An encoder's circuit board must be held over a code disc that turns with a motor's shaft. Heights are from the seat on the motor's rear bracket.

- Bracket: 40 H7 bore, on the shaft's axis, 5 mm deep below the seat. M3 threads at 29 mm radius, at 0, 120 and 240°.
- Disc: 34 mm across, at 14 to 15 mm height, turning at up to 3000 rpm. It is already fitted when this part goes on.
- Board: 55 mm across, 1.6 mm thick, underside at 17.5 ± 0.1 mm. At 23.5 mm radius it has holes for 2.2 mm tapping screws at 30, 150 and 280°, a 2.05 mm locating hole at 90° and a locating slot at 240°. It must be centred on the shaft.
- Cover: 66.8 mm across inside.
- Air reaches 90 °C.
- 40,000 a year.

The board's height and centre must hold in 90 °C air, so the base is moulded in PPS-GF40, which stays stiff and stable there.

A pilot enters the bore by 2 mm. It is 39.65 mm across, loose enough for moulding spread. Six small ribs on it reach 40.08 mm and crush as it goes in, which centres the part. They shrink with the pilot, and the bore may measure 40.025 mm, so across the ribs the part may come out 0.05 mm under size at most. If the first shots are smaller, the rib grooves in the mould must be deepened. The opening inside is about 36.6 mm, so the base drops over the fitted disc.

A 2 mm sleeve, 46 mm across, surrounds the disc and stiffens the floor. Three ears take the M3 screws and stay inside a 66 mm circle.

Three posts, 17.5 mm high, carry the board, with 1.85 mm pilot holes for its screws. They are cored from below, to keep the walls even and limit sink. Two 2 mm dowels place the board, so the screws only clamp it. The sleeve and posts have 1° of draft, and the mould parts at the seat.

The model, in CadQuery:

```python
"""Encoder base."""

import math
import cadquery as cq

FINE_DRAFT = 1
CLEARANCE = {2.5: 2.9, 3: 3.4, 4: 4.5, 5: 5.5}
SHOULDER_BORE = 40
HUB_SCREW_R = 29
BETWEEN_WAYS = (0, 120, 240)
BASE_H, BASE_D, BASE_WALL, BASE_PILOT_L, BASE_PLAY, BASE_EAR_W = 17.5, 46, 2, 2, 0.35, 7.6
CRUSH_RIBS, CRUSH_RIB_D, CRUSH_RIB_TIGHT = 6, 1, 0.08  # they centre the pilot, as long as they come out larger than the bore
POST_R, POST_D, POST_ANGLES, POST_PILOT, POST_PILOT_L = 23.5, 5, (30, 150, 280), 1.85, 6.5
DOWEL_D = 2
DOWEL_L = 2.2
DOWEL_POST_D = 3
DOWEL_ANGLES = (90, 240)


def slope(angle):
    return math.tan(math.radians(angle))


def polar(radius, angle):
    return radius * math.cos(math.radians(angle)), radius * math.sin(math.radians(angle))


def turned(*corners):
    """Half a section revolved about Z: corners (radius, z)."""
    return cq.Workplane("XZ").polyline(corners).close().revolve(360, (0, 0, 0), (0, 1, 0))


def at_points(points, shape, z=0):
    """A copy of the shape at each point, at height z."""
    return cq.Workplane("XY", origin=(0, 0, z)).pushPoints(points).eachpoint(lambda loc: shape.moved(loc), True)


BASE_SCREWS = [polar(HUB_SCREW_R, a) for a in BETWEEN_WAYS]
POSTS = [polar(POST_R, a) for a in POST_ANGLES]
DOWELS = [polar(POST_R, a) for a in DOWEL_ANGLES]


def make_encoder_base():
    """A sleeve round the disc, with a pilot for the bracket, three ears, and three posts and two dowels for the board."""
    fine, r, pilot, wall_h = slope(FINE_DRAFT), BASE_D / 2, (SHOULDER_BORE - BASE_PLAY) / 2, BASE_H - 2
    base = (
        turned((pilot - 1.5, -BASE_PILOT_L), (pilot - 0.4, -BASE_PILOT_L), (pilot, 0.4 - BASE_PILOT_L), (pilot, 0), (r, 0), (r - wall_h * fine, wall_h),
               (r - BASE_WALL + wall_h * fine, wall_h), (r - BASE_WALL, BASE_WALL), (pilot - 1.4, BASE_WALL))
        .edges("%CIRCLE")
        .filter(lambda e: abs(e.Center().z - BASE_WALL) < 0.01)
        .fillet(0.5)
    )

    rib = CRUSH_RIB_D / 2
    crush_rib = turned((0, 0), (rib, 0), (rib, 0.8 - BASE_PILOT_L), (rib / 2, 0.3 - BASE_PILOT_L), (0, 0.3 - BASE_PILOT_L))
    rib_r = (SHOULDER_BORE + CRUSH_RIB_TIGHT) / 2 - rib
    base = base.union(at_points([polar(rib_r, 360 * k / CRUSH_RIBS) for k in range(CRUSH_RIBS)], crush_rib.val()))

    ear_x0, ear_x1 = r - 1.5, HUB_SCREW_R + BASE_EAR_W / 2
    ear = (
        cq.Workplane("XY", origin=((ear_x0 + ear_x1) / 2, 0, 0))
        .placeSketch(cq.Sketch().rect(ear_x1 - ear_x0, BASE_EAR_W).vertices().fillet(1))
        .extrude(BASE_WALL, taper=FINE_DRAFT)
    )
    for angle in BETWEEN_WAYS:
        base = base.union(ear.rotate((0, 0, 0), (0, 0, 1), angle))
    base = base.cut(cq.Workplane("XY").pushPoints(BASE_SCREWS).circle(CLEARANCE[3] / 2).extrude(BASE_WALL))

    cored = BASE_H - POST_PILOT_L - 1.5
    base = (
        base
        .union(at_points(POSTS, cq.Solid.makeCone(POST_D / 2 + BASE_H * fine, POST_D / 2, BASE_H)))
        .cut(at_points(POSTS, cq.Solid.makeCone(POST_D / 2 - 1.1, POST_D / 2 - 1.1 - cored * fine, cored)))
        .cut(at_points(POSTS, cq.Solid.makeCone(POST_PILOT / 2 - POST_PILOT_L * fine / 2, POST_PILOT / 2, POST_PILOT_L), BASE_H - POST_PILOT_L))
    )

    post, pin, step, top = DOWEL_POST_D / 2, DOWEL_D / 2, BASE_H - 0.3, BASE_H + DOWEL_L
    dowel = turned((0, 0), (post + step * fine, 0), (post, step), (pin, step), (pin, top - 0.4), (pin - 0.4, top), (0, top))
    return base.union(at_points(DOWELS, dowel.val()))


result = make_encoder_base()
```
